- A screen frame pushes against this part while an air-driven clamp stretches mesh over the part's top edge.
- It stands upright across a channel beam that slopes up at 9°. The beam is 75 mm wide outside and 71 mm inside.
- Datum: two seats notched into the beam's flanges, 5.5 mm below its top face. A 4 mm wide strip of web remains on the centreline between the notches. The notches accept up to 6 mm of thickness.
- The mesh edge lies 83.5 mm above the datum.
- A foot plate passes under the beam about 39.5 mm below the datum. This part should tie the beam's flanges and the foot together by welding.
- Load: 1,000 N horizontally, at worst at the top edge.
- Yearly need: 1,500.

Bending from the frame decides the thickness. The welds hold the plate only from the seats down. There the lever is 83.5 mm, so 1,000 N gives 83.5 N m. The two legs are 64.2 mm wide together, because a slot clears the strip of web. At 6 mm that makes 217 MPa; 4 mm would reach 488 MPa and yield S355 at 355 MPa. So it is 6 mm S355, laser-cut and powder-coated after welding.

The upper part is 75 mm wide, and its shoulders rest on the notched flanges, which sets the height. Below them two legs run down 39.4 mm to the foot, with 0.4 mm of play to each flange. Welded on both sides and along the foot, they close the open channel where the load enters.

The slot between the legs is 6 mm wide and ends 1 mm above the web strip. The top corners have a 5 mm radius. The laser leaves the two long top edges sharp, and the taut mesh can tear on them. So a radius cutter rounds both to 1.5 mm after the laser, and runs on round the corners and down the sides. It stops at the beam's top face, 5.5 mm above the datum, because the shoulders need their full edge on the sloping seats.

CAD program (CadQuery, mm):

```python
"""Stop plate."""

import cadquery as cq

BEAM_W = 75
BEAM_T = 2
STOP_H = 78
STOP_T = 6
STOP_ROOT = 39.4
STOP_NOTCH_H = 5.5
STOP_PLAY = 0.4
BRIDGE_W, BRIDGE_PLAY = 4, 1  # of the web between the legs
MESH_R = 1.5  # where the mesh runs over the top

plate = (
    cq.Workplane("XY", origin=(0, 0, STOP_NOTCH_H))
    .box(STOP_T, BEAM_W, STOP_H, centered=(True, True, False))
    .edges("|X and >Z")
    .fillet(5)
    .edges("|Y and >Z")
    .fillet(MESH_R)  # runs on round the corners and down the sides
)

shoulders = (  # sharp, to stand full on the seats
    cq.Workplane("XY")
    .box(STOP_T, BEAM_W, STOP_NOTCH_H, centered=(True, True, False))
)

root = (
    cq.Workplane("XY", origin=(0, 0, -STOP_ROOT))
    .box(STOP_T, BEAM_W - 2 * (BEAM_T + STOP_PLAY), STOP_ROOT, centered=(True, True, False))
)

slot = (
    cq.Workplane("XY", origin=(0, 0, STOP_NOTCH_H + BRIDGE_PLAY - 2 * STOP_ROOT))
    .box(2 * STOP_T, BRIDGE_W + 2 * BRIDGE_PLAY, 2 * STOP_ROOT, centered=(True, True, False))
)

result = plate.union(shoulders).union(root).cut(slot)
```
